The last gear of a reducer turns the output shaft at 132 rpm with 5,200 N m, and 9,400 N m for ten seconds at starts. It is driven at 478 rpm by a 21-tooth pinion of module 4, left-handed helix 14.07°, on an axis 200 mm away. Along the shaft, from the casing's middle, the pinion spans −67.5 to 17 mm. The seat is 125.09 mm in diameter and takes a 32 mm wide key; a collar stops the wheel at 47 mm, and a spacer ring bears on it at −64 mm. Casing bosses begin at −69 mm. On the pinion's shaft a second gear, 218.3 mm across, turns from 17 mm on. Fitters lift the wheel by hoist, and the whole reducer has to stay light. Splash oil; 400 pieces yearly.

The ratio gives 76 right-handed teeth and an outside diameter of 321 mm. The flanks need a carburized skin, so 20MnCr5 is turned from bar, drilled, broached, hobbed with 0.15 mm left on each flank, hardened, and ground in the bore and on the flanks, because hardening warps the teeth.

The teeth are 78 mm wide, from −64 to 14 mm, 5 mm from the boss and 3 mm from the second gear. The hub runs on to 47 mm, because the shrink fit of 0.09 mm needs that length: at 34 MPa and a friction of 0.14 it holds about 12,000 N m, above the peak. At 170 mm the hub passes the second gear with almost 6 mm to spare. Between hub and rim the disc is recessed from both sides to a 30 mm web, which saves about 11 kg and leaves 19 mm of rim under the tooth roots. Two 24 mm holes in the web take lifting tackle or a puller.

The model, in CadQuery:

```python
"""Output wheel."""

import math
import cadquery as cq

STAGE_2 = 200
MODULE_2 = 4
TEETH_2 = (21, 76)
HELIX_2 = math.degrees(math.acos(MODULE_2 * sum(TEETH_2) / (2 * STAGE_2)))
WHEEL_TEETH, WHEEL_START, WHEEL_END = TEETH_2[1], -64, 14
PRESSURE_ANGLE, BACKLASH = 20, 0.11  # each gear's share
HUB_2_D, HUB_2, RIM_2_D, WEB_2 = 170, (WHEEL_START, 47), 265, 30  # the hub is long enough for its fit to carry the torque
WEB_HOLE_D, WEB_HOLES = 24, [(0, s * (HUB_2_D + RIM_2_D) / 4) for s in (1, -1)]  # for lifting and pulling the wheel
SEAT_2 = 125
KEY_WIDTH, KEY_LENGTH, KEY_HUB_DEPTH, KEY_X = 32, 100, 7.4, sum(HUB_2) / 2
WHEEL_EDGE = 1.5
KEYWAY_R = 0.5

pitch_d = MODULE_2 * WHEEL_TEETH / math.cos(math.radians(HELIX_2))
tip_d = pitch_d + 2 * MODULE_2


def twist(x):
    """Degrees by which the teeth have wound on at x."""
    return math.degrees((x - WHEEL_START) * math.tan(math.radians(HELIX_2)) * 2 / pitch_d)


def polar(r, angle):
    return r * math.cos(math.radians(angle)), r * math.sin(math.radians(angle))


def tooth_gaps():
    """The gaps between a helical gear's involute teeth. At the gear's start a tooth stands on +x."""
    r, angle = pitch_d / 2, math.atan(math.tan(math.radians(PRESSURE_ANGLE)) / math.cos(math.radians(HELIX_2)))
    base, root, tip = r * math.cos(angle), r - 1.25 * MODULE_2, r + MODULE_2 + 0.5
    gap = 180 / WHEEL_TEETH

    def half_tooth(radius):
        roll = math.acos(min(base / radius, 1))
        return math.degrees(math.pi / 2 / WHEEL_TEETH - BACKLASH / 2 / r + math.tan(angle) - angle - math.tan(roll) + roll)

    low = max(base, root + 0.2 * MODULE_2)  # below it the root is rounded
    flank = [(q, gap - half_tooth(q)) for q in (low + (tip - low) * (k / 6) ** 1.5 for k in range(7))]
    left, right = (cq.Edge.makeSpline([cq.Vector(*polar(q, s * a)) for q, a in flank]) for s in (1, -1))
    bottom = cq.Edge.makeSpline(
        [left.startPoint(), cq.Vector(root, 0), right.startPoint()],
        tangents=[left.tangentAt(0) * -1, cq.Vector(0, -1), right.tangentAt(0)],
    )
    top = cq.Edge.makeLine(right.endPoint(), left.endPoint())
    section = cq.Wire.assembleEdges([left, bottom, right, top])

    levels = [WHEEL_START - 0.5 + (WHEEL_END - WHEEL_START + 1) * k / 3 for k in range(4)]
    one = cq.Solid.makeLoft(
        [section.moved(cq.Location((0, 0, z), (0, 0, 1), gap + twist(z))) for z in levels]
    )
    return cq.Workplane("XY").newObject(
        [one.rotate((0, 0, 0), (0, 0, 1), 2 * gap * k) for k in range(WHEEL_TEETH)]
    )


def output_wheel_blank():
    depth = (WHEEL_END - WHEEL_START - WEB_2) / 2
    bore, hub, rim, tip = SEAT_2 / 2, HUB_2_D / 2, RIM_2_D / 2, tip_d / 2
    draft = depth / math.tan(math.radians(80))
    return (
        cq.Workplane("XZ")
        .polyline([
            (bore, WHEEL_START),
            (hub, WHEEL_START),  # recesses between hub and rim
            (hub + draft, WHEEL_START + depth),
            (rim - draft, WHEEL_START + depth),
            (rim, WHEEL_START),
            (tip, WHEEL_START),
            (tip, WHEEL_END),
            (rim, WHEEL_END),
            (rim - draft, WHEEL_END - depth),
            (hub + draft, WHEEL_END - depth),
            (hub, WHEEL_END),
            (hub, HUB_2[1]),
            (bore, HUB_2[1]),
        ])
        .close()
        .revolve(360, (0, 0, 0), (0, 1, 0))
        .edges("%CIRCLE")
        .filter(lambda e: e.radius() < hub - 1 or e.radius() > rim + 1 or e.Center().z > WHEEL_END + 1)
        .chamfer(WHEEL_EDGE)
        .edges("%CIRCLE")
        .filter(lambda e: WHEEL_START + 3 < e.Center().z < WHEEL_END - 3)
        .fillet(6)
    )


keyway_depth = SEAT_2 / 2 + KEY_HUB_DEPTH
keyway = (
    cq.Workplane("XY", origin=(0, 0, KEY_X))
    .center(keyway_depth / 2, 0)
    .rect(keyway_depth, KEY_WIDTH)
    .extrude(KEY_LENGTH, both=True)
    .edges("|Z")
    .fillet(KEYWAY_R)
)
web_holes = cq.Workplane("XY").pushPoints(WEB_HOLES).circle(WEB_HOLE_D / 2).extrude(100, both=True)

result = output_wheel_blank().cut(keyway).cut(web_holes).cut(tooth_gaps())
```
